Behind a toy spider's mouth, a vibrating disc makes mist at 80 V. I need the piece that holds the disc on its water tank and leads the mist out. Distances are ahead of the tank's flat front face, on the mouth's axis.

The disc sits in a soft ring, 19.6 across and 3 thick, which must be squeezed to 2.5 to seal. The disc's front is then at 1.55, and its leads leave the ring at the top. The tank has 4.6 mm bosses with 1.9 pilots, 13.8 either side of the axis. The toy's face begins at 12.1 and has a 13 mm mouth.

The same piece carries a 3 mm lamp that shines forward, 10.9 below the axis. The lamp's flange is 3.8 across and 1 thick, with its back at 9.9. A child's fingertip, taken as an 8.6 mm round-ended probe, must not touch the disc. Damp, 100,000 a year.

Sealing depends on one depth, so I mould the ring's seat directly: 20 mm across and 2.5 deep. When the flange meets the tank, the 3 mm ring is squeezed by a sixth, however hard the screws are driven. The flange is 1.5 mm thick with two 2.7 mm holes over the bosses. ABS stands the damp and is stiff enough for this.

The finger sets the passage. A straight bore as wide as the mouth would let the probe reach the disc. I narrow it to a 7 mm throat, 2 long, whose front edge is at 4.5. The probe can enter it by no more than 4.3 − √(4.3² − 3.5²) = 1.8 mm, to 2.7, which is at least 1.1 mm short of the disc. From the throat, a bell opens to 12.2 mm and ends at 11.8, just behind the face.

A bracket below holds the lamp's flange in a 3.9 mm socket, where it is glued. Slots let out the lamp's wires below and the disc's leads above.

The model, in build123d:

```python
"""Nozzle. Clamps the mist disc, leads the mist to the mouth, and carries the lamp under it.
x across, y up, z back, from the tank's front face on the mouth's axis: distances ahead of that face are negative z."""

import math
from build123d import *

WALL = 1.5
DRAFT = 0.6
SIDES = (-1, 1)
CLEAR = 2.7
BOSS = 4.6
NOSE_X = -44.4
MOUTH_Z, MOUTH_D, LAMP_Z = 31.7, 13, 20.8
LED_D = 3
LED_FLANGE = 1
TANK_X = -32.3
SEAL_D = 19.6
SEAL_ROOM = 2.5
CLAMP_SCREW_Y, LAMP_X, THROAT_D, THROAT_L = 13.8, -42.2, 7, 2


def tan(degrees):
    return math.tan(math.radians(degrees))


def post(d, root, tip, x=0, y=0, draft=DRAFT):
    """A boss or core pin along z: d across at its tip, and wider toward its root by the draft."""
    place = Plane((x, y, root), x_dir=(1, 0, 0), z_dir=(0, 0, tip - root))
    if not draft:
        return Solid.make_cylinder(d / 2, abs(tip - root), place)
    return Solid.make_cone(d / 2 + abs(tip - root) * tan(draft), d / 2, abs(tip - root), place)


def lead_in(d, z, way, by=0.3):
    """The chamfer at the mouth of a bore of d on the z axis; way points into the bore."""
    return post(d - 0.6, z - way * 0.1, z + way * (by + 0.3), draft=45)


def grown(points, by):
    """The polygon with every side moved outward."""
    sides = list(zip(points, points[1:] + points[:1]))
    sense = math.copysign(1, sum(a[0] * b[1] - a[1] * b[0] for a, b in sides))
    normals = [Vector(b[1] - a[1], a[0] - b[0]).normalized() * sense for a, b in sides]
    return [tuple(Vector(p) + (m + n) * (by / (1 + m.dot(n))))[:2] for p, m, n in zip(points, normals[-1:] + normals, normals)]


def prism(points, root, tip, draft=DRAFT):
    """A wall or pocket along z: the polygon at its tip, and wider toward its root by the draft."""
    ends = ((grown(points, abs(tip - root) * tan(draft)), root), (points, tip))
    return Solid.make_loft([Wire.make_polygon([(x, y, z) for x, y in outline]) for outline, z in ends], ruled=True)


def block(x0, x1, y0, y1, root, tip, draft=DRAFT):
    return prism([(x0, y0), (x1, y0), (x1, y1), (x0, y1)], root, tip, draft)


front, lamp, seat, cup = NOSE_X + 0.3 - TANK_X, LAMP_Z - MOUTH_Z, LAMP_X - TANK_X, SEAL_ROOM + WALL
with BuildPart() as nozzle:
    add([post(SEAL_D + 3.2, 0, -cup), post(MOUTH_D + 1.2, 0, front)])
    with BuildSketch():
        SlotCenterToCenter(2 * CLAMP_SCREW_Y, BOSS + 0.8)
        with Locations(*[(side * CLAMP_SCREW_Y, 0) for side in SIDES]):
            Circle(CLEAR / 2, mode=Mode.SUBTRACT)
    extrude(amount=-WALL)
    add(block(-3, 3, lamp - 2.8, -6.3, 0, seat - LED_FLANGE - 0.4))  # the lamp's bracket
    socket = Pos(0, lamp, 0) * (post(LED_D + 0.9, front, seat) + lead_in(LED_D + 0.9, seat - LED_FLANGE - 0.4, 1))  # takes the lamp's flange
    bell = Solid.make_cone(THROAT_D / 2, MOUTH_D / 2 - 0.4, -front - SEAL_ROOM - THROAT_L, Plane((0, 0, -SEAL_ROOM - THROAT_L), z_dir=(0, 0, -1)))
    leads = [block(-1, 1, lamp - 4, lamp + 3.2, -12, -cup - 0.2), block(-1, 1, lamp - 4, lamp - 0.6, -12, 1), block(-1.5, 1.5, 8, 13, 1, -SEAL_ROOM)]
    add([post(SEAL_D + 0.4, 1, -SEAL_ROOM), post(THROAT_D, 0, front, draft=0), bell, socket, *leads], mode=Mode.SUBTRACT)

result = nozzle.part
```
